Two taper roller bearings, back to back, carry a pinion shaft. The rear inner ring has to be held along the shaft so that the pair runs with 0.01 mm of preload.

Take the rear face of that inner ring as datum. The ring is 31 mm across there, on a 20 mm shaft. A circlip 1.2 mm thick sits in a shaft groove; its near face lies about 3 mm behind the datum, and up to 3.5 mm with all tolerances added. Your piece fills that distance. It turns with the shaft at 1,500 rpm, in grease, inside a 42 mm bore, and takes up to 600 N of thrust. Plan for 600 a year.

A circlip groove cannot be cut closely enough to give 0.01 mm of preload, so this ring takes up the difference. It is turned from C45 bar at 3.6 mm thick, more than the largest gap. At a trial fit the gap is measured with the bearings' play taken up, and the faces are then ground to that gap plus 0.01 mm, 3 mm nominal.

The bore is 20.1 mm, so it slides over the shaft without forcing. The outside is 28 mm, inside the edge of the bearing's 31 mm face and well clear of the rollers and the 42 mm bore. Edges are broken by 0.2 mm.

Stress does not decide anything: even if the circlip bears on only a third of the 268 mm² face, 600 N is under 7 MPa. Plain C45 without hardening is therefore enough, and it grinds well.

The model, in CadQuery:

```python
"""Pinion spacer. Z runs rearward along the shaft; the datum, the inner ring's rear face, lies at z = 95."""

import cadquery as cq

SPACER = 3
PINION_BEARING = (20, 42, 15, 12, 36)
PINION_REAR = 80


def tube(bore, outside, start, end, edge=0.3):
    return (
        cq.Workplane("XY", origin=(0, 0, start))
        .circle(outside / 2)
        .circle(bore / 2)
        .extrude(end - start)
        .edges("%CIRCLE")
        .chamfer(edge)
    )


def pinion_spacer(bearing, rear):
    """Between the rear cone and its circlip; it is ground to take up the pair's play, with 0.01 of preload."""
    return tube(bearing[0] + 0.1, bearing[0] + 8, rear + bearing[2], rear + bearing[2] + SPACER, 0.2)


result = pinion_spacer(PINION_BEARING, PINION_REAR)
```
